- Joins a foot to the shank at a hinged ankle. One shape for left and right is welcome.
- Datum: ankle axis, at mid-thickness. X down, Y fore and aft.
- Shank end: 10 mm thick with a 1 mm washer on each side, 21 mm radius, and a 10 mm wide nose reaching 30 mm down. It turns 15° one way and 25° the other on a 12 mm pin.
- Two 6 mm hardened pins at 26 mm radius must stop the nose.
- Spring and buffer, 22 and 20 mm across, stand at X 38, Y ±36, on 5 mm stems.
- Footplate: lies on the outer face; M6 screws at X 44, Y ±10 and ±26.
- Ankle guard: one M3 screw in each end, at X 44.
- The shoe begins 32 mm inside the outer face.
- Loads: 1.8 kN on the buffer's seat, 69 N·m sideways. Quantity: 120 a year.

Hinge, stops and seats must keep their places to each other, so they share one milled block of 7075-T6, 26 mm thick. That leaves 6 mm to the shoe for the guard and its padding.

- **Slot:** 12.1 mm wide, for 0.1 mm of play over bar and washers. Two cheeks of about 7 mm remain. The floor at X 32 clears the nose by 2 mm.
- **Base:** 102 mm long and 13 mm deep. The buffer's 1.8 kN acts 12 mm outside the cheeks: 22 N·m on 26 × 13 mm makes 30 MPa.
- **Stops:** 5.98 mm holes at 32.9° and 42.9° from straight down hold the pins by a press fit in both cheeks. Half the nose and half a pin take up 17.9° of each angle.
- **Both sides:** stop, pin and M6 holes go right through, so the same piece turned over serves the other leg.

The part in FreeCAD (millimetres):

```python
"""Ankle fork."""

import math
import FreeCAD as App
import Part
from FreeCAD import Vector

LEFT, RIGHT = 1, -1
SIDES = {LEFT: "left", RIGHT: "right"}
ANKLE_RANGE = (-25, 15)
DOWEL_SEAT = {4: 3.98, 5: 4.98, 6: 5.98, 8: 7.98}
FORK_GAP, FORK_T, FORK_W, FORK_FLOOR, FORK_FOOT, CHEEK_R = 12.1, 26, 102, 32, 51, 24
FORK_SCREWS = [(44, s * y) for y in (10, 26) for s in SIDES]
SPRING_Y = 36
SPRING_SEAT = 38
ANKLE_PIN_D = 12
ANKLE_STOP_R = 26
ANKLE_STOP_D = 6
NOSE_W = 10
GUARD_SCREW_X = 44


def polar(r, angle):
    return r * math.cos(math.radians(angle)), r * math.sin(math.radians(angle))


def holes(points, direction, d, depth):
    """Cylinders to cut, from each point along the direction."""
    return [Part.makeCylinder(d / 2, depth, Vector(*p), Vector(*direction)) for p in points]


def panel(x0, x1, y0, y1, t, r=0):
    """A plate between these limits, centred on z = 0."""
    plate = Part.makeBox(abs(x1 - x0), abs(y1 - y0), t, Vector(min(x0, x1), min(y0, y1), -t / 2))
    if r:
        plate = plate.makeFillet(r, [e for e in plate.Edges if e.BoundBox.ZLength > t / 2])
    return plate


NOSE_LAP = math.degrees(math.asin((NOSE_W + ANKLE_STOP_D) / 2 / ANKLE_STOP_R))
ANKLE_STOPS = [polar(ANKLE_STOP_R, limit + math.copysign(NOSE_LAP, limit)) for limit in ANKLE_RANGE]

bottom = -FORK_T / 2
up = (0, 0, 1)

fork = Part.makeCylinder(CHEEK_R, FORK_T, Vector(0, 0, bottom))
fork = fork.fuse(panel(0, SPRING_SEAT, -CHEEK_R, CHEEK_R, FORK_T)).removeSplitter()
for s in SIDES:  # the round corners lie in the cheeks, clear of the seats
    fork = fork.cut(panel(SPRING_SEAT - 11, SPRING_SEAT, s * (CHEEK_R - 4.2), s * SPRING_Y, FORK_T, 5.2))
fork = fork.fuse(panel(SPRING_SEAT, FORK_FOOT, -FORK_W / 2, FORK_W / 2, FORK_T, 2)).removeSplitter()

# the gap runs out past the cheeks
fork = fork.cut(panel(-CHEEK_R - 1, FORK_FLOOR, -CHEEK_R - 1, CHEEK_R + 1, FORK_GAP))

cuts = holes([(0, 0, bottom)], up, ANKLE_PIN_D, FORK_T)
cuts += holes([(x, y, bottom) for x, y in ANKLE_STOPS], up, DOWEL_SEAT[ANKLE_STOP_D], FORK_T)
cuts += holes([(x, y, bottom) for x, y in FORK_SCREWS], up, 6, FORK_T)
# the buffer's seat before the ankle, and the spring's behind it
cuts += holes([(SPRING_SEAT, s * SPRING_Y, 0) for s in SIDES], (1, 0, 0), DOWEL_SEAT[5], FORK_FOOT - SPRING_SEAT)
for s in SIDES:
    cuts += holes([(GUARD_SCREW_X, s * FORK_W / 2, 0)], (0, -s, 0), 3, 9)
for tool in cuts:
    fork = fork.cut(tool)

# countersinks of the ankle pin's hole
countersink = ANKLE_PIN_D + 0.4
sink_depth = (countersink - ANKLE_PIN_D) / 2
for s in (1, -1):
    fork = fork.cut(Part.makeCone(
        ANKLE_PIN_D / 2, countersink / 2, sink_depth,
        Vector(0, 0, s * (FORK_T / 2 - sink_depth)), Vector(0, 0, s),
    ))

result = fork.removeSplitter()
Part.show(result)
```
